Design the fixed base of a 154 kg robot arm. Datum: turning axis, floor at z = 0, X forward.

- Floor: four M16 studs on a 280 mm square.
- Turning reducer, fixed ring: 170 mm pilot, face at z = 68, eight M10 on 113 mm, one 10 mm clocking pin. Its case turns above z = 83, within 111 mm radius.
- Turret: underside at z = 163; within 155 mm radius, parts of it turn as low as z = 113.
- Stop: a 24 mm pin at 135 mm radius hangs from the turret to z = 72. It must be caught 1 to 2° past ±170°, nowhere above z = 90, and pushes with 21 kN.
- Cables: from a rear panel (248 x 118 mm, centre z = 88, face x = −252, six M5 at y = 0 and ±116, 51 mm above and below centre) to a 50 mm bore on the axis.
- Cable tube: its flange, 70 mm across and 4 mm thick, lies under the reducer's fixed ring.
- Old grease leaves the ring's face by a 6 mm hole at 76 mm radius, toward −Y.
- Zeroing gauge: sits on a flat at the rim, 164.5 mm from the axis and 15° from X toward −Y, with two M5 22 mm apart at z = 153.
- Earth: one M5 screw inside.
- A plate closes the underside.
- Tilting moment: about 4 kN m, when the arm's shoulder hits its stop.
- Dusty workshop; 600 a year.

The base must hold a reducer, hide the cables and catch a crash. I cast it in ductile iron: a weldment would need many seams, and grey iron could crack at the stop.

A deck splits the drum. The reducer sits in a tub above it, and the cables run in a cellar below that opens into a box behind the panel. The deck is 9 mm thick, but 18 mm under the reducer's screws. Walls are about 7 to 10 mm, with 1.2° of draft.

The stop is a 16 mm rib at the rear. With the 24 mm pin it gives asin(20/135) = 8.5° short of half a turn, so ±171.5°. It stands 21 mm above a wide sill and runs 43 mm in from the wall. As a free cantilever it would see 21,000 × 21 / (43 × 16²/6) ≈ 240 MPa; the wall takes part of that.

The foot is 346 mm wide, so the nuts stand outside the drum. Tilting toward a corner pulls the far stud by 4,000 / 0.396 ≈ 10 kN, which an M16 holds easily. Two 8 mm drains lead out of the tub, away from the cables.

CAD program (build123d, mm):

```python
"""Base."""

import math
from types import SimpleNamespace as Sizes
from build123d import *

PITCH = {3: 0.5, 4: 0.7, 5: 0.8, 6: 1, 8: 1.25, 10: 1.5, 12: 1.75, 16: 2}
CLEAR = {3: 3.4, 4: 4.5, 5: 5.5, 6: 6.6, 8: 9, 10: 11, 16: 18}
LEAD_IN = 0.5
MILLED_PLAY = 0.02  # is added to a pilot bore over 100: the middle of H7
GRIP = 0.02  # of the clocking pin, which is pressed into its hole
PLUG_M, PLUG_PITCH, PLUG_THREAD = 8, 1, 11  # port for a DIN 906 taper plug
O_RING_CORD, O_RING_GROOVE = 2.5, (2, 3.4)  # depth and width: 20 % squeeze
STAND = (Align.CENTER, Align.CENTER, Align.MIN)
HANG = (Align.CENTER, Align.CENTER, Align.MAX)
J1_GEARBOX = Sizes(od=222, flange=20, pcd=204, n=8, m=10, body=182, rear=23, out=170, out_z=45, out_pcd=113, out_n=8, out_m=10, out_l=25,
                   sleeve=70, bore=50, tail=27, in_pcd=60, in_m=5, in_l=12.5, ratio=32.5, rated=490, peak=1225, grams=(3500, 9200, 1300))


def facing(x, y, z, way):
    """A place whose Z looks along "+X", "-Y" and so on."""
    axis = Vector(*[(way[1] == k) * (1 if way[0] == "+" else -1) for k in "XYZ"])
    return Plane((x, y, z), (0, 1, 0) if way[1] == "X" else (1, 0, 0), axis).location


def ring(pcd, count, start=0, z=0):
    return [Rot(0, 0, start + 360 * k / count) * Pos(pcd / 2, 0, z) for k in range(count)]


def on(place, spots):
    return [place * spot for spot in spots]


def outline(circles, grow=0):
    """The face round circles (x, y, r), taken anticlockwise; a negative r is a hollow corner."""
    runs = []
    for (x0, y0, r0), (x1, y1, r1) in zip(circles, circles[1:] + circles[:1]):
        turn = math.atan2(y1 - y0, x1 - x0) - math.acos((r0 - r1) / math.hypot(x1 - x0, y1 - y0))
        out = Vector(math.cos(turn), math.sin(turn))
        runs.append((Vector(x0, y0) + out * (r0 + grow), Vector(x1, y1) + out * (r1 + grow)))
    edges = []
    for (a, b), (c, _) in zip(runs, runs[1:] + runs[:1]):
        edges += [Edge.make_line(a, b), Edge.make_tangent_arc(b, b - a, c)]
    return Face(Wire(edges))


def oblong(x0, x1, y0, y1, r):
    return [(x1 - r, y0 + r, r), (x1 - r, y1 - r, r), (x0 + r, y1 - r, r), (x0 + r, y0 + r, r)]


def half_section(points):
    """The face of (radius, z) points, ready to revolve about Z."""
    return Face(Wire.make_polygon([(r, 0, z) for r, z in dict.fromkeys(points)]))


def turned(points):
    return Solid.revolve(half_section(points), 360, Axis.Z)


def barrel(d, z0, z1, edge=0):
    """The half section of a plain round, with its edges broken."""
    if not edge:
        return [(0, z0), (d / 2, z0), (d / 2, z1), (0, z1)]
    return [(0, z0), (d / 2 - edge, z0), (d / 2, z0 + edge), (d / 2, z1 - edge), (d / 2 - edge, z1), (0, z1)]


def pad(d, height, flare, stock):
    """A cast pad whose finished face is on z = 0."""
    return turned([(0, stock), (d / 2, stock), (d / 2, 0), (d / 2 + flare, -height), (0, -height)])


def drilled(d, depth):
    Cylinder(d / 2, depth, align=HANG, mode=Mode.SUBTRACT)


def tapped(m, depth):
    """A blind thread, with its core drilled two pitches deeper."""
    core, floor = (m - PITCH[m]) / 2, -depth - 2 * PITCH[m]
    add(turned([(0, 0), (m / 2, 0), (m / 2, -depth), (core, -depth), (core, floor), (0, floor)]), mode=Mode.SUBTRACT)


def seat_size(d):
    return d + MILLED_PLAY * (d > 100)


def seat(d, depth):
    """A bore with a lead-in."""
    r = seat_size(d) / 2
    add(turned([(0, 0), (r + LEAD_IN, 0), (r, -LEAD_IN), (r, -depth), (0, -depth)]), mode=Mode.SUBTRACT)


def grease_port(depth):
    drilled(PLUG_M, min(depth, PLUG_THREAD))
    drilled(PLUG_M - PLUG_PITCH, depth)


def face_groove(bore, on_spigot):
    """The diameter and depth of the recess for an O-ring that seals a flat face: with room to spread round a spigot, or a little tight where there is none."""
    return bore + 2 * O_RING_CORD + (1.4 if on_spigot else -0.4), O_RING_GROOVE[0]


def rim(part, axis, end):
    """The edges round the lowest (0) or highest (-1) flat face along an axis."""
    return part.faces().filter_by(axis).sort_by(axis)[end].outer_wire().edges()


def output_holes(box, z=0):
    return ring(box.out_pcd, box.out_n, 180 / box.out_n, z)


def dowel_hole(box, z=0):
    return Pos(box.out_pcd / 2, 0, z)


def radial(way, r, z):
    """A place that looks away from the Z axis."""
    return Rot(0, 0, way) * facing(r, 0, z, "+X")


IRON_WALL = 7
FOOT_H, BASE_H, BASE_R, BASE_REAR = 25, 160, 169, -252
FOOT_PLAN = oblong(-256, 173, -173, 173, 26)
BASE_PLAN = [(0, 0, BASE_R), (-139, 138, -26), (-177, 149, 12), (-245, 149, 12), (-245, -149, 12), (-177, -149, 12), (-139, -138, -26)]
ANCHORS = [Pos(x, y, FOOT_H - 2) for x in (140, -140) for y in (140, -140)]
ANCHOR_FACE = 32
J1_SEAT_Z = 113
J1_OUTPUT_Z = J1_SEAT_Z - J1_GEARBOX.out_z
DECK_Z, DECK_T, DECK_PAD_Z, DECK_PAD_D, PILOT_H = 56, 9, 50, 140, 3
J1_TUBE_FLANGE = 70
J1_TUBE_FLANGE_T = 4
BASE_WINDOW = oblong(-105, 105, -42, 42, 12)
BASE_PANEL = facing(BASE_REAR, 0, 88, "-X")
PANEL_HOLES = [Pos(x, y) for x in (-116, 0, 116) for y in (-51, 51)]
BASE_DRAFT, BASE_FIXTURE_HOLES = 1.2, ring(270, 4, 45, DECK_Z + DECK_T)  # these are plugged after machining
DRAIN_D, BASE_DRAIN_L, BASE_DRAINS = 8, 14, [radial(way, BASE_R - 1, DECK_Z + DECK_T + 4.5) for way in (240, 300)]  # lead out through the far wall
OUTLET_WAY, OUTLET_R, OUTLET_Z, OUTLET_D, OUTLET_O_RING = 270, 76, 60, 6, 7  # J1's old grease leaves through the carrier and a rib in the deck
J1_OUTLET, J1_OUTLET_L, OUTLET_MOUTH = radial(OUTLET_WAY, BASE_R - 1, OUTLET_Z), BASE_R - OUTLET_R, Rot(0, 0, OUTLET_WAY) * Pos(OUTLET_R, 0, J1_OUTPUT_Z)
STOP_RIB_R, STOP_RIB_T, STOP_RIB_TOP, STOP_SILL_W, STOP_SILL_TOP = 116, 16, 90, 60, 69
FLOOR_Z = 5
FLOOR_SPOT_D = 28
FLOOR_HOLES = [Rot(0, 0, way) * Pos(150, 0) for way in (0, 90, 270)] + [Pos(-231, y) * Rot(0, 0, 180) for y in (120, -120)]
BASE_EARTH_SEAT = Rot(0, 0, 225) * facing(60, 0, DECK_PAD_Z, "-Z")
GAUGE_WAY, GAUGE_R, GAUGE_FLAT_H = -15, 164.5, 14  # the seat of J1's zeroing gauge; two screws keep its threads clean
GAUGE_HOLES = [radial(GAUGE_WAY, GAUGE_R, BASE_H - GAUGE_FLAT_H / 2) * Pos(x, 0) for x in (-11, 11)]


def outlet_rib():
    return J1_OUTLET * Pos(0, 0, -4) * turned(barrel(18, OUTLET_R - BASE_R - 4, 0, 3))


def base_body(stock=0):
    with BuildPart() as body:
        extrude(Pos(0, 0, -stock) * outline(FOOT_PLAN), FOOT_H + stock, taper=2)
        fillet(rim(body.part, Axis.Z, -1), 2)
        extrude(Pos(0, 0, -stock) * outline(BASE_PLAN), BASE_H + stock, taper=BASE_DRAFT)
        fillet(rim(body.part, Axis.Z, -1), 3)
        if not stock:
            split(bisect_by=Plane.YZ.offset(BASE_REAR))
    return body.part


def base_cellar(stock=0):
    """The cable room under the deck, and the connector box behind it"""
    with BuildPart() as room:
        with Locations((0, 0, -10)):
            Cylinder(BASE_R - IRON_WALL - 1, DECK_Z + 10, align=STAND)
        extrude(Pos(0, 0, -10) * outline(oblong(-200, -100, -95, 95, 10)), DECK_Z + 10)
        extrude(Pos(0, 0, -10) * outline(oblong(BASE_REAR + 10, -175, -151, 151, 8)), BASE_H - IRON_WALL + 10)
        fillet(rim(room.part, Axis.Z, -1), 4)
        with BuildSketch(Plane.XY.offset(DECK_Z - 5)):
            add(outline(oblong(-200, -110, -100, 100, 10)))
            Circle(BASE_R - 3, mode=Mode.SUBTRACT)
        extrude(amount=BASE_H - IRON_WALL - DECK_Z + 1)
        add(facing(0, 0, DECK_PAD_Z, "-Z") * pad(DECK_PAD_D, DECK_Z + 1 - DECK_PAD_Z, 6, stock), mode=Mode.SUBTRACT)
        extrude(BASE_PANEL * Pos(0, 0, -14) * outline(BASE_WINDOW), 26)
        add(outlet_rib(), mode=Mode.SUBTRACT)
        for hole in FLOOR_HOLES:
            extrude(Pos(0, 0, FLOOR_Z - 3) * hole * outline([(0, 0, 7), (14, 0, 7)]), 20, mode=Mode.SUBTRACT)
    return room.part


def base_tub(stock=0):
    """The room round the J1 reducer"""
    floor, top, r, wall = DECK_Z + DECK_T, J1_OUTPUT_Z + PILOT_H, J1_GEARBOX.out / 2 + 7, BASE_R - IRON_WALL - 3
    with BuildPart() as room:
        revolve(half_section([(0, top + stock), (r, top + stock), (r, top), (r + 5, floor), (wall - 5, floor), (wall, floor + 5), (wall, BASE_H + 10), (0, BASE_H + 10)]), Axis.Z)
        add(outlet_rib(), mode=Mode.SUBTRACT)
        for width, nose, height in ((STOP_RIB_T, STOP_RIB_R, STOP_RIB_TOP), (STOP_SILL_W, STOP_RIB_R - 8, STOP_SILL_TOP)):
            extrude(Pos(0, 0, floor - 1) * outline(oblong(-BASE_R - 10, -nose, -width / 2, width / 2, 6)), height - floor + 1, mode=Mode.SUBTRACT)
    return room.part


with BuildPart() as base:
    add(base_body())
    add([base_cellar(), base_tub()], mode=Mode.SUBTRACT)
    with Locations((0, 0, J1_OUTPUT_Z + PILOT_H)):
        seat(J1_GEARBOX.out, PILOT_H)
    with Locations((0, 0, J1_OUTPUT_Z)):
        seat(J1_TUBE_FLANGE, J1_TUBE_FLANGE_T)
        drilled(J1_GEARBOX.bore, 30)
    with Locations(*output_holes(J1_GEARBOX, J1_OUTPUT_Z)):
        drilled(CLEAR[J1_GEARBOX.out_m], 30)
    with Locations(dowel_hole(J1_GEARBOX, J1_OUTPUT_Z)):
        drilled(J1_GEARBOX.out_m - GRIP, 30)
    with Locations(*BASE_FIXTURE_HOLES):
        grease_port(DECK_T)
    with Locations(*BASE_DRAINS):
        drilled(DRAIN_D, BASE_DRAIN_L)
    with Locations(J1_OUTLET):
        grease_port(J1_OUTLET_L)
    with Locations(OUTLET_MOUTH):
        drilled(*face_groove(OUTLET_O_RING, False))
        drilled(OUTLET_D, J1_OUTPUT_Z - OUTLET_Z)
    with Locations(*[hole * facing(0, 0, FLOOR_Z, "-Z") for hole in FLOOR_HOLES]):
        Cylinder(FLOOR_SPOT_D / 2, FLOOR_Z, align=STAND, mode=Mode.SUBTRACT)
        tapped(4, 10)
    with Locations(BASE_EARTH_SEAT):
        tapped(5, 11)
    with Locations(radial(GAUGE_WAY, GAUGE_R, BASE_H)):
        Box(70, 2 * GAUGE_FLAT_H, 5, align=STAND, mode=Mode.SUBTRACT)
    with Locations(*GAUGE_HOLES):
        drilled(5, IRON_WALL)
    with Locations(*ANCHORS):
        Cylinder(ANCHOR_FACE / 2, 5, align=STAND, mode=Mode.SUBTRACT)
        drilled(CLEAR[16], FOOT_H)
    with Locations(*on(BASE_PANEL, PANEL_HOLES)):
        drilled(5, 11)

result = base.part
```
